Design the visible hanger of a decorative star lamp. It joins the customer's hook to the cords that carry the star and its light. Datum: the point where the cords cross the hanger, on its centreline.

- Top: hangs on a hook up to 8 mm thick.
- Bottom: holds two 1.2 mm cords side by side, running across the hanger. One of them is stitched to it.
- A bow lies beside the hanger at the datum's height, starting 8.2 mm from the centreline.
- The star's highest tips stand 152 mm above the datum and must hang at least 200 mm below the hook. The lowest tips are 310 mm below the datum, and hook to lowest tip may be 900 mm at most.
- The star turns freely, so the hanger must twist.
- Load: 2 N always, 10 N when tugged.
- Dry room, in full view; 20,000 a year.

A limp, good-looking strip that twists with the star calls for woven tape, here with a metallic thread and 0.3 mm thick. It is cut with a hot knife, which seals synthetic yarn, and both ends are turned back and sewn.

The tips and the total drop allow 352 to 590 mm between cords and hook. The tape is 420 mm long between its end loops, which puts the hook about 270 mm above the highest tips.

The top loop has a 5 mm inside radius, so an 8 mm hook fits. Its sewn lap is 38 mm, one and a half tape widths. The bottom sleeve is 3 mm across inside and takes both cords, 2.4 mm together.

The tape is 25 mm wide but would run into the bow at that width. It therefore tapers over 45 mm to a 10 mm neck, which clears the bow by 3 mm. The neck carries 10 / (10 x 0.3) = 3.3 MPa when tugged.

CAD program (CadQuery, mm):

```python
"""Ribbon."""

from math import cos, radians, sin
import cadquery as cq

GLUE = 0.04  # gap drawn between the sewn layers
RIBBON_W, RIBBON_T = 25, 0.3
RIBBON_L = 420
NECK_W, NECK_L = 10, 45
SLEEVE_R, SLEEVE_LAP = 1.5, 28  # sewn sleeve for the cords
LOOP_R, LOOP_LAP, LOOP_SLOPE = 5, 38, 10  # sewn loop for the hook


def loop_run(radius):
    """The slanted length on which a ribbon loop comes back to the ribbon."""
    return ((2 * radius + RIBBON_T) * cos(radians(LOOP_SLOPE)) - RIBBON_T - GLUE) / sin(radians(LOOP_SLOPE))


def polar(centre, radius, angle):
    """The point at an angle on a circle."""
    return (centre[0] + radius * cos(radians(angle)), centre[1] + radius * sin(radians(angle)))


def ribbon_loop(radius, lap):
    """A loop that rises from the origin and comes back down beside the ribbon."""
    middle = radius + RIBBON_T / 2
    outer = radius + RIBBON_T
    slope = radians(LOOP_SLOPE)
    drop = 2 * middle * sin(slope) + loop_run(radius) * cos(slope)
    loop = (middle, 0)
    turn = (RIBBON_T + GLUE + middle, -drop)
    return (
        cq.Workplane("XZ")
        .moveTo(-RIBBON_T / 2, 0)
        .threePointArc(polar(loop, outer, 90 - LOOP_SLOPE / 2), polar(loop, outer, -LOOP_SLOPE))
        .lineTo(*polar(turn, radius, 180 - LOOP_SLOPE))
        .threePointArc(polar(turn, radius, 180 - LOOP_SLOPE / 2), polar(turn, radius, 180))
        .line(0, -lap)
        .line(-RIBBON_T, 0)
        .line(0, lap)
        .threePointArc(polar(turn, outer, 180 - LOOP_SLOPE / 2), polar(turn, outer, 180 - LOOP_SLOPE))
        .lineTo(*polar(loop, radius, -LOOP_SLOPE))
        .threePointArc(polar(loop, radius, 90 - LOOP_SLOPE / 2), (RIBBON_T / 2, 0))
        .close()
        .extrude(RIBBON_W / 2, both=True)
    )


ribbon = (
    cq.Workplane("XY")
    .box(RIBBON_T, RIBBON_W, RIBBON_L, centered=(True, True, False))
    .union(ribbon_loop(SLEEVE_R, SLEEVE_LAP).mirror("XY"))
    .union(ribbon_loop(LOOP_R, LOOP_LAP).translate((0, 0, RIBBON_L)))
)

neck_side = (
    cq.Workplane("YZ")
    .polyline([(NECK_W / 2, -NECK_W), (RIBBON_W / 2, -NECK_W), (RIBBON_W / 2, NECK_L), (NECK_W / 2, 0)])
    .close()
    .extrude(RIBBON_W, both=True)
)
ribbon = ribbon.cut(neck_side).cut(neck_side.mirror("XZ"))

result = ribbon
```
